Two of these discs, their inner faces 17 mm apart, make one road wheel of a small indoor tracked robot. The disc turns on a flanged ball bearing at its centre (7 mm outside diameter, 2.5 mm wide including an 8.2 x 0.6 mm flange on the outer side) and is tied to its twin by three hexagonal M3 spacers, 4.7 mm across flats. The axle is 28.15 mm above the floor and the track under the rim is 4.9 mm thick; guide horns on the track reach 5.5 mm inward from the rim between the discs. The worst load is 16.5 N at the rim, and 40,000 discs are needed a year.

Axle height less track thickness gives a radius of 23.25 mm, so the disc is 46.5 mm across. The bearing's body behind its flange is 1.9 mm long, and 2 mm sheet holds all of it.

At 40,000 a year a compound die pays: it pierces and blanks each disc from 5052-H32 strip in one blow. A punched hole is too rough for a bearing, so the seat is reamed to 6.99 mm for a light press fit. A 0.3 mm chamfer on the flange side leads the bearing in.

The three 3.3 mm screw holes lie on a 17 mm circle. There the spacers reach a radius of about 11.2 mm, while the horns come in only to 17.75 mm. The screw heads, 5.5 mm across, also clear the bearing's flange by 1.6 mm.

Three windows between the screws take out weight and leave a rim 4.85 mm wide. A 2.5 mm index hole is pierced in the same blow.

The part in FreeCAD (millimetres):

```python
"""Wheel disc."""

import math
import FreeCAD as App
import Part
from FreeCAD import Vector

SHEET = 2
WHEEL_D = 46.5
WHEEL_CIRCLE = 17
WHEEL_WINDOW = (10.7, 18.4, 67)  # inner and outer radius, angle
WINDOW_CORNER = 1
INDEX_R, INDEX_D = 16.5, 2.5
DISC_HOLE = 3.3
BEARING_D = 7
BEARING_SEAT = BEARING_D - 0.01
EDGE = 0.3


def polar(radius, angle):
    return Vector(radius * math.cos(math.radians(angle)), radius * math.sin(math.radians(angle)), 0)


def disc_openings(window, circle):
    """Three windows, three screw holes in the spokes and the index hole, which lies on +x."""
    inner, outer, angle = window
    a, b = -angle / 2, angle / 2
    outline = Part.Wire([
        Part.LineSegment(polar(inner, a), polar(outer, a)).toShape(),
        Part.Arc(polar(outer, a), polar(outer, 0), polar(outer, b)).toShape(),
        Part.LineSegment(polar(outer, b), polar(inner, b)).toShape(),
        Part.Arc(polar(inner, b), polar(inner, 0), polar(inner, a)).toShape(),
    ])
    one = Part.Face(outline).extrude(Vector(0, 0, SHEET))
    corners = [e for e in one.Edges if e.BoundBox.ZLength > SHEET / 2]
    one = one.makeFillet(WINDOW_CORNER, corners)

    openings = []
    for turn in (0, 120, 240):
        openings.append(one.rotated(Vector(0, 0, 0), Vector(0, 0, 1), 60 + turn))
        openings.append(Part.makeCylinder(DISC_HOLE / 2, SHEET, polar(circle / 2, turn)))
    openings.append(Part.makeCylinder(INDEX_D / 2, SHEET, Vector(INDEX_R, 0, 0)))
    return openings


disc = Part.makeCylinder(WHEEL_D / 2, SHEET)
for opening in disc_openings(WHEEL_WINDOW, WHEEL_CIRCLE):
    disc = disc.cut(opening)

# bearing seat with a 45 degree countersink at the top
seat_r = BEARING_SEAT / 2
sink_r = BEARING_D / 2 + EDGE
sink = sink_r - seat_r
disc = disc.cut(Part.makeCylinder(seat_r, SHEET))
disc = disc.cut(Part.makeCone(seat_r, sink_r, sink, Vector(0, 0, SHEET - sink)))

result = disc
Part.show(result)
```
